Rain falls through an open slot in our beach tractor's lid, and the electrics deck begins almost under the slot's forward end. We need something under the lid that throws this water back, toward the drain in the floor.

Take the slot's forward end and the lid's underside as datum. The slot runs 125 mm back from there. It is 34 mm wide for the first 22 mm or so, then 50 mm. The deck's edge is 12 mm back from the datum and far below; the drain is 122 mm back. A lift actuator leans up through the slot. At its flattest, 50 degrees, its near face crosses the lid's underside 28 mm back and slopes away downward and back. It must never touch. The lid is 2 mm painted steel. Load: water and sand only. 40 a year.

The water only has to land behind the deck's edge, so a single sloping flap does it. It is 1.5 mm DC01, laser cut, bent once, welded under the lid and painted with it.

A 16 mm foot lies flat on the lid, starting 4 mm forward of the slot's end so that no drop gets in front of it. From there the flap runs 36 mm down and back at 45 degrees. Its lip ends about 21 mm behind the slot's end, 9 mm clear of the deck's edge. Rain further back falls straight to the floor and needs no catching.

The 45 degree slope nearly follows the actuator's 50, so the gap between them stays about 20 mm or more along the whole flap. A flatter flap would reach toward the actuator.

The flap ends before the slot widens. The slot above it is 34 mm wide, so the width of 70 mm leaves 18 mm to spare on each side.

The part in FreeCAD (millimetres):

```python
"""Slot gutter. Under the forward end of the lid's slot: it sheds the rain that would fall on the electrics back toward the drain.

Drawn where it sits in the tractor: x points forward and z up, the slot's forward end is at x = -118 and the lid's underside at z = 328.
"""

import math
import FreeCAD as App
import Part
from FreeCAD import Vector


def sin(degrees):
    return math.sin(math.radians(degrees))


def cos(degrees):
    return math.cos(math.radians(degrees))


LID_TOP = 330
LID_T = 2
SLOT_END = -118
GUTTER_T, GUTTER_W, GUTTER_FOOT, GUTTER_RUN, GUTTER_SLOPE = 1.5, 70, 16, 36, 45


def fillet_along_y(shape, corner, radius):
    """Round the edge along y that passes through the corner (x, z)."""
    middle = Vector(corner[0], 0, corner[1])
    edges = [e for e in shape.Edges if e.CenterOfMass.distanceToPoint(middle) < 1e-4]
    return shape.makeFillet(radius, edges)


z, knee = LID_TOP - LID_T - GUTTER_T / 2, SLOT_END + 4
half = GUTTER_T / 2
end_x, end_z = knee - GUTTER_RUN * cos(GUTTER_SLOPE), z - GUTTER_RUN * sin(GUTTER_SLOPE)
across_x, across_z = half * sin(GUTTER_SLOPE), half * cos(GUTTER_SLOPE)
miter = half * math.tan(math.radians(GUTTER_SLOPE / 2))

# The section of the bent sheet, on both sides of the middle of its thickness
upper_knee = (knee - miter, z + half)
lower_knee = (knee + miter, z - half)
section = [
    (knee + GUTTER_FOOT, z + half),
    upper_knee,
    (end_x - across_x, end_z + across_z),
    (end_x + across_x, end_z - across_z),
    lower_knee,
    (knee + GUTTER_FOOT, z - half),
]
points = [Vector(px, -GUTTER_W / 2, pz) for px, pz in section]
gutter = Part.Face(Part.makePolygon(points + points[:1])).extrude(Vector(0, GUTTER_W, 0))

# The inner radius of the bend is the sheet's thickness
gutter = fillet_along_y(gutter, upper_knee, 2 * GUTTER_T)
gutter = fillet_along_y(gutter, lower_knee, GUTTER_T)

result = gutter
Part.show(result)
```
